Through the rear of its round base, a delivery robot is charged, switched on and given a fresh battery. This part closes that opening.

Datum: the base's axis and the floor; angles count from the rear.

- Outside radius 305 mm, from 25 to 207 mm high, between side covers that end 60 degrees to each side.
- A band of 301.8 mm outside radius laps inside the upper 12 mm.
- Four tabs behind the side joints have 2.8 mm pilot holes, at 57.5 degrees and 60 and 170 mm high.
- A charging face, 96 × 58 mm, must stay open to the dock; its middle is 70 mm high.
- A recess for switches needs a 120 × 46 mm opening, 160 mm high.
- At least 30 cm² of vent for the electronics, above the wet floor.
- Removed by hand tools for each battery exchange. 300 a year.

A cylinder with many openings suits sheet: everything is cut flat by laser, then the ABS is rolled hot round a drum and painted. The band leaves 3.2 mm inside the 305 mm radius, so the sheet is 3 mm.

The door spans 119.8 degrees, which leaves 0.1 degree, about 0.5 mm, at each joint. Four 4 mm holes pass 3.5 mm tapping screws into the tabs.

The charging window is 99 × 60 mm, a little larger than the face behind it. The switch opening is 120 × 46 mm. Between the two stays a strip 37 mm high that ties the door together.

The vents go to the sides of these openings: eight upright slots on each side, 5 × 50 mm, from 22 to 43 degrees. Together they open 39 cm². They start 125 mm above the floor, out of reach of a mop's puddle. At 3 degrees apart they leave 11 mm of sheet between them.

CAD program (FreeCAD, mm):

```python
"""Service door. The skirt's rear third, with vents and the windows for the charging strips and the switch's well.
Its lower edge is z = 0, 25 above the floor; angles count from the front, so the rear (+y) is at 180 degrees; only VENT_ANGLES count from the rear."""

import math
import FreeCAD as App
import Part
from FreeCAD import Vector

SHEET = 3  # ABS sheet
BASE_R = 305
SKIRT_Z = 25
BAND_LOW = 207
SEAM = 0.1
DOOR_ANGLE = 120  # the skirt's rear third is a service door
TAB_Z, TAB_SCREW = (60, 170), 2.5  # joining tabs; their screws stand so many degrees inside the door
CHARGE_Z = 70
CHARGE_FACE = (96, 58)
SWITCH_Z = 160
WELL = (120, 46, 17)
VENT_ANGLES, VENT_Z, VENT = range(22, 46, 3), 150, (5, 50)

X, Z = Vector(1, 0, 0), Vector(0, 0, 1)


def round_base(angle, z, r=BASE_R):
    """A place on the base, so many degrees from the front toward +x; its z points outward."""
    turn = App.Placement(Vector(0, 0, 0), App.Rotation(Z, angle))
    return turn * App.Placement(Vector(0, -r, z), App.Rotation(X, 90))


def ring_sector(r, t, z, height, start, span):
    """Part of an upright ring of outer radius r; angles count from the front."""
    corners = [(-r, z), (t - r, z), (t - r, z + height), (-r, z + height), (-r, z)]
    profile = Part.Face(Part.makePolygon([Vector(0, y, h) for y, h in corners]))
    return profile.rotated(Vector(0, 0, 0), Z, start).revolve(Vector(0, 0, 0), Z, span)


def slot(width, length, depth):
    """An upright slot with round ends, centred on the origin and cut along z."""
    x, y, z = width / 2, (length - width) / 2, -depth / 2
    a, b, c, d = Vector(x, -y, z), Vector(x, y, z), Vector(-x, y, z), Vector(-x, -y, z)
    outline = Part.Wire([
        Part.LineSegment(a, b).toShape(),
        Part.Arc(b, Vector(0, length / 2, z), c).toShape(),
        Part.LineSegment(c, d).toShape(),
        Part.Arc(d, Vector(0, -length / 2, z), a).toShape(),
    ])
    return Part.Face(outline).extrude(Vector(0, 0, depth))


SIDES = (1, -1)  # the robot's left, then its right
TAB_PLACES = [(side, z) for side in SIDES for z in TAB_Z]

door = ring_sector(BASE_R, SHEET, 0, BAND_LOW - SKIRT_Z, DOOR_ANGLE + SEAM, 360 - 2 * (DOOR_ANGLE + SEAM))

for z, width, height in ((CHARGE_Z, CHARGE_FACE[0] + 3, CHARGE_FACE[1] + 2), (SWITCH_Z, *WELL[:2])):
    half = math.degrees(width / 2 / BASE_R)
    door = door.cut(ring_sector(BASE_R + 1, 2 * SHEET, z - SKIRT_Z - height / 2, height, 180 - half, 2 * half))

screw = Part.makeCylinder(2, 4 * SHEET, Vector(0, 0, -2 * SHEET))
for side, z in TAB_PLACES:
    place = round_base(side * (DOOR_ANGLE + TAB_SCREW), z - SKIRT_Z)
    door = door.cut(screw.transformed(place.toMatrix()))

vent = slot(VENT[0], VENT[1], 4 * SHEET)
for a in VENT_ANGLES:
    for side in SIDES:
        place = round_base(180 + side * a, VENT_Z - SKIRT_Z)
        door = door.cut(vent.transformed(place.toMatrix()))

result = door
Part.show(result)
```
